Three magnetic probes ride ahead of an underwater vehicle to find buried cables. Design the cross member that carries them.

Positions are from its middle.
- Probe holders: at 0 and ±840 mm, on the rear face. Each has four M6 threads, 46 mm apart along the member and 30 mm in height, and is screwed on from the front.
- Supports: two brackets bear on the top and rear faces, each with three upright M6 bolts at ±450, ±490 and ±530.
- Plastic blocks up to 120 mm long can back the bolts, if the member needs them. A groove along the middle of their rear side, 16 mm high and 3 mm deep, lets water past.
- Load: each probe with holder weighs about 1.2 kg in air. The member moves broadside through water at 1.2 m/s.
- It must not be magnetic or trap air, and works in sea water to 2,000 m.
- At most 2.0 m long; 12 a year.

The probes rule out ordinary steel, and the depth rules out a sealed tube. An open-ended aluminium box section floods freely and is stiff both ways. I take 50 × 25 mm with a 3 mm wall, in 6063-T6. The 50 mm height leaves room for bolts 30 mm apart, and the 25 mm depth keeps the screws short.

Sawn to 1,800 mm, it runs 60 mm past the outer probes' centres. Water drag at 1.2 m/s is about 74 N per metre. With the probe's own drag that makes some 9 N m at the outermost bracket bolt. The section modulus for fore-and-aft bending is 3,200 mm³, so stress is about 3 MPa. The wall is far stronger than that, which leaves room for knocks on deck.

All holes are 6.6 mm and go straight through both walls, drilled in a jig. Tightened on an empty box, the bolts would pull its walls in, so the plastic blocks go inside at all five places.

The outer blocks fill the member's open ends, and without vents the 14 mm of height above the blocks' grooves would hold about 0.3 litre of air in the four bays between them. So each bay has one more upright 6.6 mm hole through top and bottom walls, at ±245 and ±665 mm, left open to vent and drain.

The model, in FreeCAD:

```python
"""Boom. x runs along it to port from its middle, y to the rear from its rear face, z up; its top is at z = 690."""

import FreeCAD as App
import Part
from FreeCAD import Vector

Y = Vector(0, 1, 0)
Z = Vector(0, 0, 1)
SIDES = (1, -1)  # port, starboard
CLEAR = {3: 3.4, 4: 4.5, 5: 5.5, 6: 6.6, 8: 9, 10: 11, 12: 13, 16: 17}  # ISO 273

BOOM_DEEP = 25
BOOM_TOP = 690
BOOM_HIGH = 50
BOOM_WALL = 3
BOOM_HALF = 900
SENSORS_X = (840, 0, -840)
HOLDER_BOLTS = [Vector(s * 23, -BOOM_DEEP, BOOM_TOP - BOOM_HIGH / 2 + e * 15) for s in SIDES for e in SIDES]
KNEE_X = (450, 490, 530)
VENTS_X = (245, 665)  # left open, one in each bay between the plastic blocks


def drill(spots, d, depth, way):
    """The cylinders to cut for holes that start at the spots and run along way."""
    return [Part.makeCylinder(d / 2, depth, spot, way) for spot in spots]


def from_above(points, z):
    return [Vector(x, y, z) for x, y in points]


tube = Part.makeBox(2 * BOOM_HALF, BOOM_DEEP, BOOM_HIGH, Vector(-BOOM_HALF, -BOOM_DEEP, BOOM_TOP - BOOM_HIGH))
bore = Part.makeBox(
    2 * BOOM_HALF,
    BOOM_DEEP - 2 * BOOM_WALL,
    BOOM_HIGH - 2 * BOOM_WALL,
    Vector(-BOOM_HALF, BOOM_WALL - BOOM_DEEP, BOOM_TOP - BOOM_HIGH + BOOM_WALL),
)
boom = tube.cut(bore)

holes = drill([Vector(x, 0, 0) + bolt for x in SENSORS_X for bolt in HOLDER_BOLTS], CLEAR[6], BOOM_DEEP, Y)
holes += drill(from_above([(s * x, -BOOM_DEEP / 2) for s in SIDES for x in KNEE_X + VENTS_X], BOOM_TOP), CLEAR[6], BOOM_HIGH, -Z)

result = boom.cut(holes)
Part.show(result)
```
